Four of these, 600 a year, join the corner posts of a welded switchgear frame along its two closed sides, at top and bottom. Measured from the middle of the length and the outer face, the posts' faces are at ±445 mm; a 2 mm side sheet is held by M6 screws at 0, ±203.2 and ±406.4, at mid-height, and a lid on top by M6 screws at ±203.2, 24 mm in. Uprights 8 mm thick, flush with the outer face, end 76 mm below the lid's plane at 171 to 247 mm either side of the middle and bring up to 1 kN each onto a lower rail, while a 9 mm wire bundle runs inside an upper one, tied at ±101.6 and ±304.8, 25 mm in.

One piece should serve all four places, so it carries every hole, used or not. It is a channel of 3 mm mild steel, laser cut, bent, and painted with the frame. It is 890 mm long to fit between the posts and 76 mm high to fill the space between lid and uprights. Its 41 mm flanges point inward.

The flat web gives the side sheet its seat. The upper flange takes the lid, and the lower one becomes a tray for the wires. Pairs of 7 mm holes, 14 mm apart across the bundle, take the cable ties. The M6 threads are tapped straight into the sheet, three pitches deep, which is enough for cover screws.

As a lower rail it sees 1,000 N x 236 mm = 236 N m between the uprights. With a section modulus near 10,460 mm³ that is 23 MPa, and still under 30 MPa at the tie holes.

The part in build123d (millimetres):

```python
"""Side rail."""

from math import atan2, cos, degrees, radians, sin, tan
from build123d import *

X, Y, Z = Vector(1, 0, 0), Vector(0, 1, 0), Vector(0, 0, 1)
THIN = 2
SHEET = 3
BAY_X, BAY_Y, BAY_TOP, BAY_BOTTOM = 521, 941, 1458, 17
POST = (76, 50)
POST_IN = BAY_X - POST[0]
RAIL_H, RAIL_W = 76, 41
RAIL_Z = (BAY_BOTTOM + RAIL_H / 2, BAY_TOP - RAIL_H / 2)
FLOOR_Z = BAY_BOTTOM + RAIL_H
FLOOR_TOP = FLOOR_Z + SHEET
SCREW_PITCH = 203.2
RAIL_SCREWS = [k * SCREW_PITCH for k in range(-2, 3)]
LID_SCREW_X = SCREW_PITCH
LID_SCREW_Y = BAY_Y - 24
SHELF_Z = 770
GROUND_PADS = (-305, 305)
CONTROL_Y = 609.6
CONTROL_Z = 1070
CONTROL_BOX = (320, 440, 160)
PLATE_X = 422
HOOD_HALF = 153


def polar(start, length, angle):
    return start[0] + length * cos(radians(angle)), start[1] + length * sin(radians(angle))


def heading(start, end):
    return degrees(atan2(end[1] - start[1], end[0] - start[0]))


O = (0, 0)
CHEEK_IN = 30
CHEEK_OUT = 38
UNIT_Z = 1165
CPT_Y = -540
CORE_X = (15, 425)
BOX_BACK = BAY_X - 0.5 - CONTROL_BOX[2]
BOX_SIDE = CONTROL_BOX[0] / 2
BOX_WIRE_X = 440
TIE_HOLE = 7
TIE_PITCH = 14
HOOD_WIREWAY, PAN_WIREWAY, BOX_WIREWAY = (492, 1166), (PLATE_X + 30, -170), (BOX_WIRE_X, 930)
LACING_ROD = (430, BAY_Y - 34)
TIE_ROW = [(k + 0.5) * SCREW_PITCH for k in range(-4, 4)]
END_TIE_X, RAIL_TIE_Y, HEATER_TIE_Y = BAY_X - 25, BAY_Y - 25, 868
TIES = {  # cable ties through pairs of holes: the point on the sheet, the side on which the wires lie, and their way
    "Motor side plate": [*(((x, -CHEEK_OUT, 1172), -Y, X) for x in (560, 505)), ((488, -CHEEK_IN, 1040), Y, X)],
    "Spring side plate": [((540, CHEEK_OUT, 1166), Y, X)],
    "Back plate": [
        *(((PLATE_X, y, z), X, Y) for y, z in ((-15, 1245), (70, 1262), (190, 868), (108, 868))),
        *(((PLATE_X, y, z), X, Z) for y, z in ((5, 1125), (62, 1195), (226, 935), (226, 1065))),
    ],
    "Mechanism hood": [((508, HOOD_HALF - THIN, UNIT_Z), -Y, X), *(((HOOD_WIREWAY[0], HOOD_HALF - THIN, z), -Y, Z) for z in (1037, 890))],
    "Hood side": [((HOOD_WIREWAY[0], -HOOD_HALF, z), -Y, Z) for z in (1105, 985)],
    "VFI pan": [((PAN_WIREWAY[0], y, SHELF_Z), -Z, Y) for y in (120, 10, -60)],
    "Floor": [
        *(((LACING_ROD[0], y, FLOOR_TOP), Z, Y) for y in TIE_ROW[2:]),
        *(((x, y, FLOOR_TOP), Z, X) for y, row in ((HEATER_TIE_Y, TIE_ROW[3:6]), (GROUND_PADS[1] + 100, TIE_ROW[2:6])) for x in row),
        ((CORE_X[1] - 55, CPT_Y + 125, FLOOR_TOP), Z, Y),
    ],
    "End rail": [((END_TIE_X, y, BAY_TOP - RAIL_H + SHEET), Z, Y) for y in TIE_ROW],
    "Side rail": [((x, RAIL_TIE_Y, BAY_TOP - RAIL_H + SHEET), Z, X) for x in TIE_ROW[2:6]],
    "Control box": [
        ((BOX_BACK + THIN, CONTROL_Y + 60, BOX_WIREWAY[1]), X, Y),
        ((BOX_WIRE_X + 30, CONTROL_Y, SHELF_Z + CONTROL_BOX[1] - THIN), -Z, Y),
        *(((BOX_WIRE_X, CONTROL_Y - BOX_SIDE, CONTROL_Z + z), -Y, Z) for z in (-60, 100)),
    ],
}
CUT = Mode.SUBTRACT


def front(y):
    """The plane of x and z at y; it extrudes toward -y."""
    return Plane.XZ.offset(-y)


def across(axis, at):
    return {"x": Plane.YZ.offset(at), "y": front(at), "z": Plane.XY.offset(at)}[axis]


def run(section, axis, start, end, mode=Mode.ADD):
    """Extrudes a section along an axis; it is drawn in the other two, in the order x, y, z."""
    extrude(across(axis, start) * section, amount=end - start, dir=[float(axis == a) for a in "xyz"], mode=mode)


def boss(d, axis, start, end, places=(O,), mode=Mode.ADD):
    with BuildSketch() as circles:
        with Locations(*places):
            Circle(d / 2)
    run(circles.sketch, axis, start, end, mode)


def holes(d, axis, start, end, places=(O,)):
    boss(d, axis, start, end, places, CUT)


def outline(*corners):
    """A face through corners (u, v), or (u, v, radius) where rounded."""
    ends, edges = [], []
    for before, here, after in zip(corners[-1:] + corners[:-1], corners, corners[1:] + corners[:1]):
        p = Vector(*here[:2])
        if len(here) < 3 or not here[2]:
            ends.append((p, None, p))
            continue
        a, b = (Vector(*before[:2]) - p).normalized(), (Vector(*after[:2]) - p).normalized()
        half = radians(a.get_angle(b)) / 2
        ends.append((p + a * (here[2] / tan(half)), p + (a + b).normalized() * (here[2] / sin(half) - here[2]), p + b * (here[2] / tan(half))))
    for (start, middle, end), following in zip(ends, ends[1:] + ends[:1]):
        if middle is not None:
            edges.append(Edge.make_three_point_arc(start, middle, end))
        if (following[0] - end).length > 1e-6:
            edges.append(Edge.make_line(end, following[0]))
    return Face(Wire(edges))


def folded(path, t, r=None):
    """The section of a sheet t thick that lies to the left of path, bent at inside radius r (t if not given)."""
    r = r or t
    ways = [heading(a, b) for a, b in zip(path, path[1:])]
    near, far = [], []
    for p, a, b in zip(path, ways[:1] + ways, ways + ways[-1:]):
        turn = (b - a + 180) % 360 - 180
        near.append((*p, turn and r + t * (turn > 0)))
        far.append((*polar(p, t / cos(radians(turn / 2)), a + turn / 2 + 90), turn and r + t * (turn < 0)))
    return outline(*near, *reversed(far))


def channel(height, flange, t):
    """A channel's section: the back of its web on the origin, the flanges toward -u."""
    return folded([(-flange, -height / 2), (0, -height / 2), (0, height / 2), (-flange, height / 2)], t)


def both(*values):
    return [s * v for v in values for s in (-1, 1)]


def grid(us, vs):
    return [(u, v) for u in us for v in vs]


def at(point, z=Z, x=None):
    """A place, with the ways of the piece's own z and x."""
    return Location(Plane(point, x_dir=x or (Y if abs(z.X) > 0.9 else X), z_dir=z))


def tie_holes(sheet, place):
    for point, side, along in TIES[sheet]:
        with Locations(place.inverse() * at(point, side, along)), Locations(*grid([0], both(TIE_PITCH / 2))):
            Cylinder(TIE_HOLE / 2, 20, mode=CUT)


with BuildPart() as part:
    run(channel(RAIL_H, RAIL_W, SHEET), "x", -POST_IN, POST_IN)
    holes(6, "y", -SHEET, 0, grid(RAIL_SCREWS, [0]))
    holes(6, "z", 0, RAIL_H, grid(both(LID_SCREW_X), [LID_SCREW_Y - BAY_Y]))
    tie_holes("Side rail", Pos(0, BAY_Y, RAIL_Z[1]))

result = part.part
```
